- Joins two guide blocks inside a robot head to the tool plate outside it, over 100 mm of vertical stroke.
- Datum: mid-slide on the guide's bed; u up, v left, w forward.
- Blocks: tops at w 13, centres u ±18, v 19; M3 on 15 (u) x 20 (v), 3.5 deep.
- Stop pins, 16 in diameter, at v 23, w 4 to 20: they must meet this part at u ±39, before the blocks.
- Belt anchor, top at w 21.5: two M4 at u ±8, v -6.6.
- Home flag, same plane: M3 at u 26.5 and 33.5, v -34.2. Spring post: M4 at u -32, v 39.5.
- Front cover reaches v ±35.5, w 35 to 42; housing walls start at v ±46.5.
- Tool plate at w 46: M5 at u ±16, v ±41; 3 mm dowels at u 0, v ±41.
- Load: 5 kg, 87 mm ahead of the bed.
- 400 a year.

The way out of the head is two slots, 11 mm wide, between cover and housing. So two wings, 9 mm wide, pass through them with 1 mm to spare on either side and end at w 46, 4 mm proud of the cover. At 9 mm they take M5 threads 11 deep and the dowels.

Behind them a plate 78 x 91 and 6.5 thick spans the head. A pad 26 wide steps back from it to the blocks. The plate's rear, at w 21.5, is the belt anchor's seat. The pad's ends at u ±39 also meet the stop pins, 3.6 mm before the blocks would.

The M3 block screws are sunk 6 mm. With 9 mm of metal under the head, an M3 x 12 enters the block by 3 mm and cannot bottom.

I mill it from 6061 in two set-ups, front and back, as every feature opens to one of them, and anodise it.

The part in build123d (millimetres):

```python
"""Z slider. Its wings pass either side of the Z cover."""

from build123d import *

FRONT = (0, -1, 0)
UP = (0, 0, 1)
DOWN = (0, 0, -1)
SIDES = (-1, 1)
CUT = Mode.SUBTRACT
PITCH = {2: 0.4, 3: 0.5, 4: 0.7, 5: 0.8, 6: 1, 8: 1.25}
CLEARANCE = {2: 2.4, 3: 3.4, 4: 4.5, 5: 5.5, 6: 6.6, 8: 9}
COUNTERBORE = {3: 6.5, 4: 8.2, 5: 9.5}
SUNK_HEAD = 2.24  # times the thread's diameter
DOWEL_SEAT = {3: 2.98, 4: 3.98, 6: 5.98}  # reamed for an ISO 2338 dowel's press fit
ROOF_W = 21.5  # underside of each carriage over the belt
ANCHOR_SCREWS = [(-8, 0), (8, 0)]
FLAG_SCREWS = [(-3.5, 5.2), (3.5, 5.2)]
MGN12 = dict(rail=(12, 8), pitch=25, seat=3.5, block=(34.7, 27), gap=3, top=13, holes=(15, 20), thread=3.5)
HEAD_X = -11
Z_BED_Y = 342
Z_MID = 400
Z_AXIS = dict(name="Z", on="head", moves="tool", stroke=100, pose=0, carriage=78,
              plane=Plane((HEAD_X, Z_BED_Y, Z_MID), UP, FRONT),
              guide=MGN12, rail=180, rails=(19,), blocks=18, block_screw=12, belt=-8.5, pulley=123, teeth=16, shaft=32, idler=-96, plug=90,
              anchor=Pos(0, -6.6) * Rot(Z=180), flag=Pos(30, -29) * Rot(Z=180), sensor=Pos(86, -29) * Rot(Z=180), buffers=(100, 23))
SLIDER_FACE, SLIDER_WING_L, SLIDER_WING_VS, SLIDER_NOSE = 28, 56, (36.5, 45.5), 46
TOOL_SCREWS = (32, 82)
SPRING_V = 39.5
SPRING_LOW_U = -32


def about(size, middle=0):
    """The two ends of a size that lies about its middle."""
    return middle - size / 2, middle + size / 2


def corners(pitches, middle=(0, 0)):
    """The four points of a rectangular hole pattern."""
    return [(x, y) for x in about(pitches[0], middle[0]) for y in about(pitches[1], middle[1])]


def at_z(z, points):
    return [(x, y, z) for x, y in points]


def spot(place, *point):
    """Where a point of a placed piece lies."""
    return tuple(round(v, 4) for v in (place * Pos(*point)).position)


def under(place, points):
    """The hole pattern of a placed piece, on the face that carries it."""
    return [spot(place, *p)[:2] for p in points]


def toward(point, way):
    return Location(Plane(point, z_dir=way))


def against(way):
    return tuple(-v for v in way)


def patch(xs, ys, mode=Mode.ADD, radius=0):
    """A rectangle of a sketch, between two x and two y."""
    with Locations((sum(xs) / 2, sum(ys) / 2)):
        size = abs(xs[1] - xs[0]), abs(ys[1] - ys[0])
        RectangleRounded(*size, radius, mode=mode) if radius else Rectangle(*size, mode=mode)


def block(xs, ys, zs, mode=Mode.ADD, radius=0):
    """A pad or pocket, its upright corners rounded."""
    with BuildSketch(Plane.XY.offset(zs[0])) as outline:
        patch(xs, ys, radius=radius)
    extrude(outline.sketch, zs[1] - zs[0], mode=mode)


def rod(points, way, d, length, mode=Mode.ADD):
    with Locations(*[toward(p, way) for p in points]):
        Cylinder(d / 2, length, align=(Align.CENTER, Align.CENTER, Align.MIN), mode=mode)


def drill(points, way, d, depth):
    rod(points, way, d, depth, CUT)


def tap_through(points, way, size, depth):
    drill(points, way, size, depth)


def tap_blind(points, way, size, depth, pitch=None):
    pitch = pitch or PITCH[size]
    drill(points, way, size, depth)
    drill(points, way, size - pitch, depth + 2 * pitch)


def ream_blind(points, way, d, depth):
    drill(points, way, d, depth)
    drill(points, way, round(d - 0.2, 1), depth + 1)


def counterbore(points, way, size, depth, sunk):
    with Locations(*[toward(p, against(way)) for p in points]):
        CounterBoreHole(CLEARANCE[size] / 2, COUNTERBORE[size] / 2, sunk, depth)


def countersink(points, way, size, depth):
    with Locations(*[toward(p, against(way)) for p in points]):
        CounterSinkHole(CLEARANCE[size] / 2, SUNK_HEAD * size / 2, depth, 90)


def block_places(axis):
    return [(side * axis["blocks"], v) for v in axis["rails"] for side in SIDES]


def block_screws(axis):
    return [p for middle in block_places(axis) for p in corners(axis["guide"]["holes"], middle)]


def block_screw_seat(axis):
    return axis["guide"]["top"] + axis["block_screw"] - axis["guide"]["thread"] + 0.5


def carriage_features(axis, face):
    """Holes for the guide blocks (MGN), the belt anchor and the flag"""
    counterbore(at_z(face, block_screws(axis)), DOWN, 3, face - axis["guide"]["top"], face - block_screw_seat(axis))
    countersink(at_z(face, under(axis["anchor"], ANCHOR_SCREWS)), DOWN, 4, face - ROOF_W)
    tap_blind(at_z(ROOF_W, under(axis["flag"], FLAG_SCREWS)), UP, 3, 4.2)


us = about(Z_AXIS["carriage"])
with BuildPart() as slider:
    block(us, about(2 * SLIDER_WING_VS[1]), (ROOF_W, SLIDER_FACE))
    block(us, about(MGN12["block"][1] - 1, Z_AXIS["rails"][0]), (MGN12["top"], ROOF_W))
    for side in SIDES:
        block(about(SLIDER_WING_L), [side * v for v in SLIDER_WING_VS], (SLIDER_FACE, SLIDER_NOSE))
    carriage_features(Z_AXIS, SLIDER_FACE)
    tap_blind(at_z(SLIDER_NOSE, corners(TOOL_SCREWS)), DOWN, 5, 11)
    ream_blind([(0, v, SLIDER_NOSE) for v in about(TOOL_SCREWS[1])], DOWN, DOWEL_SEAT[3], 6)
    tap_through([(SPRING_LOW_U, SPRING_V, SLIDER_FACE)], DOWN, 4, SLIDER_FACE - ROOF_W)

result = slider.part
```
